On the sloping head of a power saw, a push button works the lamp. Under it sits a bought latching switch; this part is the cap that the thumb presses.

Depths are square to the housing's outer skin, on the button's axis:
- round opening of 16.4 mm in a wall 2.5 mm thick;
- switch stem, 3 x 2 mm, its top 3.5 mm deep when out; it moves 2.5 mm in;
- switch body from 8 mm deep.

The cap must hold on to the stem, must not come out through the opening, and must still stand proud when pressed. It is fitted from inside. Expect gloves and sawdust. One per saw, 100,000 a year.

Nothing here is heavily loaded, and the cap is seen and touched, so ABS is enough. It is injection moulded as a hollow cap with walls of about 1.5 mm, which avoids sink marks everywhere but over the post.

The skirt is at most 15.8 mm in diameter in the opening and leaves 0.3 mm a side. Below the wall it widens to an 18 mm flange, which can't pass the 16.4 mm hole.

The top is slightly domed and stands 3.8 mm proud at its middle. After 2.5 mm of travel 1.3 mm is left, so a gloved thumb still finds it.

A post 5.8 mm thick runs down the middle to 5.3 mm deep. Fully pressed it reaches 7.8, just short of the switch body. Its end has a socket of 2.96 x 1.96 mm that grips the stem with 0.04 mm of squeeze over 1.8 mm. A bore above the socket cores out the post, but not far enough: it stops 1 mm above the skin and leaves 2.8 mm of plastic under the crown, where the top is otherwise 1.6 mm thick, so a sink mark can show there. Before the mould is made, the bore must run up to 2.2 mm above the skin, which leaves 1.6 mm. That alone isn't enough: the post's wall would still be 2 mm thick, and under a top of 1.6 mm it should be 1 mm at most. So the post must also become a box of 4.8 x 3.8 mm, with walls of 0.9 mm round the socket, and the bore must take the socket's full section, but for a web 0.9 mm thick across its middle, on which the stem bears.

The model, in FreeCAD:

```python
"""Light button."""

import math

import FreeCAD as App
import Part
from FreeCAD import Vector

BUTTON_D = 16


def peg(d, start, end, draft=0.5):
    """A round of d at start, drawn to end with that draft."""
    high = abs(end - start)
    way = Vector(0, 0, math.copysign(1, end - start))
    return Part.makeCone(d / 2, d / 2 - high * math.tan(math.radians(draft)), high, Vector(0, 0, start), way)


out = BUTTON_D / 2
points = [(0, 3.8), (out - 0.3, 3), (out - 0.1, -2.9), (out + 1, -2.9), (out + 1, -4), (out - 1.5, -4), (out - 1.7, 1.6), (0, 2.2)]
profile = Part.makePolygon([Vector(x, 0, z) for x, z in points + points[:1]])
button = Part.Face(profile).revolve(Vector(0, 0, 0), Vector(0, 0, 1), 360)
rim = [e for e in button.Edges if isinstance(e.Curve, Part.Circle) and abs(e.Curve.Center.z - 3) < 1e-4]
button = button.makeFillet(1, rim)
button = button.fuse(peg(5.8, 2.4, -5.3, 1))

# grips the switch's stem
slot = Part.makeBox(2 * 1.48, 2 * 0.98, 2.5, Vector(-1.48, -0.98, -6))
button = button.cut(slot).cut(peg(1.9, -4, 1))

result = button
Part.show(result)
```
